- Turns the downward pull of a chain into an upward blow inside a bell.
- Datum: the pivot, a 4.94 mm journal with 7 mm between its end stops.
- The chain, with its end rings, spans 80 mm from hole to hole, seen from the side. Its lower hole moves from 17.7 mm behind and 68 mm below the pivot to 14.1 mm behind and 84.9 mm below.
- The rings are of 1.2 mm wire, 7.8 mm inside.
- The bell's axis is 38.5 mm behind the pivot, its mouth 15 mm above and 54.6 mm wide inside. It is struck inside, just above the mouth.
- Striker: a steel button with a 13.5 mm domed head, 5 mm high, and a 6 mm shank, 14 mm long.
- Chain pull is about 2 N. The lever's own weight must bring it back and keep the chain taut.
- Left and right: 4,000 a year together.

The lever has to be heavy at one end and light elsewhere, which suits zinc. The chain hole is 15.5 mm in front of the pivot and the striker 27 mm behind it. With the chain's stroke the lever swings about 57°, from 24° below level to 33° above.

The striker sits in a barrel 12 mm across and 13 mm long. Its mass drops that end and tightens the chain. The web between is 3 mm thick and 10 mm wide, scalloped to 7 mm on the striker's arm, because 2 N needs no more.

An 11 mm hub, 6.6 mm long, steadies the lever on its journal. Die casting makes hub, web and barrel together, with 1.5° of draft. Both sides of the parting plane are alike, so one casting serves left and right. Only the pivot and button bores are reamed. The rest is painted.

The part in CadQuery (millimetres):

```python
"""Bell lever. The pivot's axis is z; with the lever level, x runs to the rear, toward the striker, and y is up."""

import cadquery as cq

DRAFT = 1.5
LEVER_T = 3
PIVOT_D = 5
HUB_D = 11
FORK_OUT = 12.5
BARREL_D, BARREL_LONG = 12, 13
BUTTON_SHANK = 6
BELL_LEVER_EYE = (-15.5, -1.2)
BELL_LEVER_STRIKER = 27
BELL_LEVER_W = 10
BELL_HUB = 3.3
CHAIN_HOLE = 3


def drafted(profile, plan, half):
    """A lever's side profile (x, z), drawn both ways from the parting and trimmed to its plan."""
    arm = cq.Workplane("XZ").polyline(profile).close().extrude(half, both=True, taper=DRAFT)
    return arm.intersect(plan)


def lever_hub(low, high):
    plan = cq.Workplane("XY").circle(HUB_D / 2).extrude(2 * FORK_OUT, both=True)
    return drafted([(-HUB_D, low), (HUB_D, low), (HUB_D, high), (-HUB_D, high)], plan, HUB_D)


def barrel(x):
    return (
        cq.Workplane("XZ", origin=(x, 0, 0))
        .circle(BARREL_D / 2)
        .extrude(BARREL_LONG / 2, both=True, taper=DRAFT)
    )


def bell_lever_casting():
    t, nose, r = LEVER_T / 2, BELL_LEVER_EYE[0] - BELL_LEVER_W, BELL_LEVER_W / 2
    waist = (
        cq.Workplane("XY")
        .pushPoints([(BELL_LEVER_STRIKER / 2 + 3, way * (r + 3.5)) for way in (-1, 1)])
        .circle(5)
        .extrude(2 * FORK_OUT, both=True)
    )
    plan = (
        cq.Workplane("XY")
        .center((BELL_LEVER_EYE[0] + BELL_LEVER_STRIKER) / 2, 0)
        .slot2D(BELL_LEVER_STRIKER - BELL_LEVER_EYE[0] + BELL_LEVER_W, BELL_LEVER_W)
        .extrude(2 * FORK_OUT, both=True)
        .cut(waist)
    )
    profile = [(nose, -t), (BELL_LEVER_STRIKER, -t), (BELL_LEVER_STRIKER, t), (nose, t)]
    return (
        drafted(profile, plan, BELL_LEVER_W)
        .union(lever_hub(-BELL_HUB, BELL_HUB))
        .union(barrel(BELL_LEVER_STRIKER))
    )


pivot_hole = cq.Workplane("XY").circle(PIVOT_D / 2).extrude(HUB_D, both=True)
chain_hole = cq.Workplane("XY").center(*BELL_LEVER_EYE).circle(CHAIN_HOLE / 2).extrude(LEVER_T, both=True)
shank_hole = (
    cq.Workplane("XZ", origin=(BELL_LEVER_STRIKER, 0, 0))
    .circle(BUTTON_SHANK / 2)
    .extrude(BARREL_LONG, both=True)
)

result = bell_lever_casting().cut(pivot_hole).cut(chain_hole).cut(shank_hole)
```
